- Carries a cable-chain tray above a workshop floor and ties it down.
- The tray is 326 mm wide with upright sides; its underside must lie 50 mm above the foot's own sole.
- Tray screws are M6, at ±105 mm from the tray's centre line and 30 mm from each tray end. At a joint, one foot takes the ends of two trays.
- The floor is concrete, levelled with grout, and takes M12 anchors. They must be reachable with the tray in place.
- Load: up to 0.55 kN from tray and filled chain.
- Welding shop, dust and spatter.
- 720 a year.

One foot should suit both a tray's end and a joint, so it is symmetrical. Four M6 threads sit at ±105 and ±30 mm; a joint uses all four, an end only two.

It is a hat shape bent from 6.35 mm S235 sheet, 120 mm long. The top is 326 mm wide like the tray, and 50 mm high. The flanges reach out to 456 mm overall, which puts the anchors at ±200 mm, 37 mm outside the tray's sides, where a socket fits from above.

The sheet gives M6 a full diameter of thread, so no nuts are needed under the top. With the load spread across the top, bending is 550 × 0.313 / 8 = 22 N m, or 27 N/mm².

The blank and holes are laser cut and the four bends, 8 mm inside radius, are made on the brake. Powder coating follows, with the threads masked.

The part in CadQuery (millimetres):

```python
"""Tray foot."""

import cadquery as cq

T6 = 6.35
CLEARANCE = {12: 13.5}
GROUT = 5  # bed of grout under the foot
TRAY_W = 326
TRAY_Z = 55
TRAY_FOOT_W, TRAY_FOOT_SPAN, TRAY_SCREW_Y = 120, 456, 30

BEND_RADIUS = 8
height = TRAY_Z - GROUT
end = TRAY_FOOT_SPAN / 2
outside = TRAY_W / 2
inside = outside - T6

# Folded section, with square corners
foot = (
    cq.Workplane("XZ")
    .polyline([
        (-end, 0),
        (-inside, 0),
        (-inside, height - T6),
        (inside, height - T6),
        (inside, 0),
        (end, 0),
        (end, T6),
        (outside, T6),
        (outside, height),
        (-outside, height),
        (-outside, T6),
        (-end, T6),
    ])
    .close()
    .extrude(TRAY_FOOT_W / 2, both=True)
)

# Inside of the bends, then the outside
foot = (
    foot.edges("|Y")
    .edges(cq.selectors.BoxSelector((-outside - 1, -1, T6 - 1), (outside + 1, 1, height - T6 + 1)))
    .fillet(BEND_RADIUS)
)
foot = (
    foot.edges("|Y and (<Z or >Z)")
    .edges(cq.selectors.BoxSelector((-outside - 1, -1, -1), (outside + 1, 1, height + 1)))
    .fillet(BEND_RADIUS + T6)
)

# M12 anchor holes in the flanges
foot = (
    foot.copyWorkplane(cq.Workplane("XY"))
    .pushPoints([(-200, 0), (200, 0)])
    .circle(CLEARANCE[12] / 2)
    .cutThruAll()
)

# M6 tapped holes for the tray screws
foot = (
    foot.copyWorkplane(cq.Workplane("XY"))
    .rarray(2 * 105, 2 * TRAY_SCREW_Y, 2, 2)
    .circle(6 / 2)
    .cutThruAll()
)

result = foot
```
